An operator sets tooth depth on a hobbing machine by cranking its column along the bed. A motor also turns the same shaft, at 54 rpm, and the crank must then hang loose.
- It drives only while pushed 12 mm inward. A spring of 27 mm outside and 23.8 mm inside diameter presses on its inner face and throws it out again.
- Measured outward from that face at rest, the shaft's square ends at −2 mm. It is 17 mm across flats, with corners turned to 21 mm.
- Beyond the square, a round pin of 15.94 mm runs to +30 mm, where a 24 mm washer stops the crank.
- The grip is a bought machine handle with an M10 stud, 16 mm long.
- Moving the column takes about 13 N m; the hand should need less than 100 N.
- Oily hands, chips and knocks are normal. We need 30 a year.

Letting go must disconnect the crank, so its bore has two parts. A 16 mm hole runs right through and turns freely on the shaft's pin. The inner 10 mm is opened to a square socket, which meets the shaft's square only when the crank is pushed in. The other 20 mm of round bore keeps guiding it.

The socket is 17.4 mm across, so it finds the 17 mm square easily. Its corners have a 3.2 mm radius, which a milling cutter can leave and the shaft's turned corners clear. They reach a 22 mm circle, so the spring still bears on solid metal outside them.

The handle sits at 150 mm radius: 13 / 0.15 = 87 N at the hand. At 100 mm it would need 130 N. The arm tapers from 52 mm at the hub to 28 mm, and its 30 mm thickness fills the space up to the washer.

Loads are small, so S235 flat bar is enough. It is milled, with the socket cut in the first set-up, and blackened.

The model, in build123d:

```python
"""Hand crank. It hangs loose on the shaft's end, and drives only while the hand pushes it in"""

from build123d import *

CRANK_SQUARE, CRANK_PIN, CRANK_R, CRANK_T = (17, 21, 10), 16, 150, 30  # the square: flats, corners, deep in the crank
X, Y, Z = Vector(1, 0, 0), Vector(0, 1, 0), Vector(0, 0, 1)
CUT = Mode.SUBTRACT


def frame(at=(0, 0, 0), way=Z, across=None):
    """A place at a point, with its z along way."""
    way = Vector(way)
    return Plane(origin=at, z_dir=way, x_dir=across or (Y if abs(way.X) > 0.9 else X - way * way.X)).location


def span(half, middle=0):
    return middle - half, middle + half


def block(xs, ys, zs, r=0, along=Axis.Z, mode=Mode.ADD):
    """A box between limits; r rounds its edges along one axis, or all of them."""
    xs, ys, zs = sorted(xs), sorted(ys), sorted(zs)
    box = Solid.make_box(xs[1] - xs[0], ys[1] - ys[0], zs[1] - zs[0], Plane((xs[0], ys[0], zs[0])))
    add(box.fillet(r, box.edges().filter_by(along) if along else box.edges()) if r else box, mode=mode)


def barrel(axis, centres, d, ends, mode=Mode.ADD):
    """Round bosses or bores along an axis; a centre is (y, z), (x, z) or (x, y)."""
    a, b = sorted(ends)
    spots = [{"x": (a, u, v), "y": (u, a, v), "z": (u, v, a)}[axis] for u, v in (centres if isinstance(centres, list) else [centres])]
    add([Solid.make_cylinder(d / 2, b - a, Plane(frame(p, {"x": X, "y": Y, "z": Z}[axis]))) for p in spots], mode=mode)


def outline(corners, plane=Plane.XY):
    """A sketch through corners (u, v) or (u, v, radius)."""
    with BuildSketch(plane) as sketch:
        turn = sum(p[0] * q[1] - q[0] * p[1] for p, q in zip(corners, corners[1:] + corners[:1]))
        Polygon(*[c[:2] for c in (corners if turn > 0 else corners[::-1])], align=None)
        for u, v, r in (c for c in corners if len(c) == 3):
            fillet(sketch.vertices().sort_by_distance((u, v, 0))[0], r)
    return sketch.sketch


def prism(axis, corners, ends, mode=Mode.ADD, draft=0):
    """An outline in (y, z), (x, z) or (x, y), extruded along the third axis."""
    a, b = sorted(ends)
    plane = {"x": Plane.YZ.offset(a), "y": Plane.XZ.offset(-b), "z": Plane.XY.offset(a)}[axis]
    extrude(outline(corners, plane), b - a, dir=plane.z_dir, taper=draft, mode=mode)


flats, _, deep = CRANK_SQUARE
with BuildPart() as crank:
    prism("z", [(-26, -26, 25), (26, -26, 60), (CRANK_R + 15, -14, 13), (CRANK_R + 15, 14, 13), (26, 26, 60), (-26, 26, 25)], (0, CRANK_T))
    block(span(flats / 2 + 0.2), span(flats / 2 + 0.2), (0, deep), 3.2, mode=CUT)
    barrel("z", (0, 0), CRANK_PIN, (0, CRANK_T), CUT)
    barrel("z", (CRANK_R, 0), 10, (0, CRANK_T), CUT)

result = crank.part
```
